This part closes the bottom of an oil diffusion pump's boiler and carries its heater. Heights are from the shoulder inside the boiler tube.

- Tube: 70.1 mm bore above the shoulder, 73 mm socket below it.
- A removable jet stack stands at height 0 on a ring foot, 69 mm outside and 66 mm inside. It must be centred within 0.3 mm.
- The oil drain opens 2 mm above the shoulder; the floor stays below that.
- Heater: disc 64 × 8 mm with an 8.6 mm hole, top face 3 mm below the shoulder. Under it go a 4.8 mm clamp plate, a 1.3 mm disc spring and a 4 mm M8 nut, pressing with 1.2 kN.
- A shield leaves 24 mm below the shoulder.
- The heater's face must be flat after the pump has been through a brazing furnace.
- 450 W, 250 °C, silicone oil, vacuum above and air below.
- 400 a year.

Floor and stud are turned from one piece of 304L, so no fastener pierces the vacuum wall. The low-carbon grade suits welding and slow furnace cooling.

The 72.9 mm rim fits the socket and stops on the shoulder. A raised hearth, 65.5 mm across and 1.5 mm high, centres the foot with 0.25 mm a side and stays below the drain.

Underneath, a 65 mm land stands 0.5 mm proud of the rim. It can be skimmed flat after brazing without touching the weld.

The rim is the thinnest place at 2.5 mm. As a clamped plate under 1 bar it sees 0.75 × 0.1 × 35² / 2.5² = 15 MPa. The middle is 4.5 mm thick, and 450 W through it costs 450 × 0.0045 / (18.5 × 0.0032) = 34 K, as 304L conducts about 18.5 W/mK at 250 °C.

The M8 stud is 19.5 mm long. The heater, plate, spring and nut take 18.1 mm, so 1.4 mm shows beyond the nut. At 1.2 kN its thread sees 1,200 / 36.6 = 33 MPa.

CAD program (CadQuery, mm):

```python
"""Boiler floor. The raised hearth centres the jet stack; the stud below carries the heater.
The shoulder inside the boiler tube, height 0 in the brief, lies at z = 25 here."""

import cadquery as cq

BRAZE_GAP = 0.05
INLET_BORE = 70
LIFT_OUT_D = INLET_BORE - 1
FLOOR_D, FLOOR_Z, GUTTER_Z, HEARTH_Z, HEARTH_PLAY = 73, 22, 25, 26.5, 0.5  # boiler floor
HEATER_SEAT_D, HEATER_SEAT_H = 65, 0.5  # stands clear of the floor's weld and is skimmed flat after brazing
STUD_D = 8
STUD_Z = 2.5
STUD_POINT = 1
JET_T = 1.5
BELL_D = LIFT_OUT_D

spigot, hearth, seat = FLOOR_D / 2 - BRAZE_GAP, (BELL_D - HEARTH_PLAY) / 2 - JET_T, HEATER_SEAT_D / 2

result = (
    cq.Workplane("XY", origin=(0, 0, STUD_Z))
    .circle(STUD_D / 2)
    .extrude(FLOOR_Z - STUD_Z)
    .faces("<Z")
    .edges()
    .chamfer(STUD_POINT)
    .faces(">Z")
    .workplane()
    .circle(seat)
    .extrude(HEATER_SEAT_H)
    .faces(">Z")
    .workplane()
    .circle(spigot)
    .extrude(GUTTER_Z - FLOOR_Z - HEATER_SEAT_H)
    .faces(">Z")
    .workplane()
    .circle(hearth)
    .extrude(HEARTH_Z - GUTTER_Z)
    .faces(">Z")
    .edges()
    .chamfer(0.5)
)
```
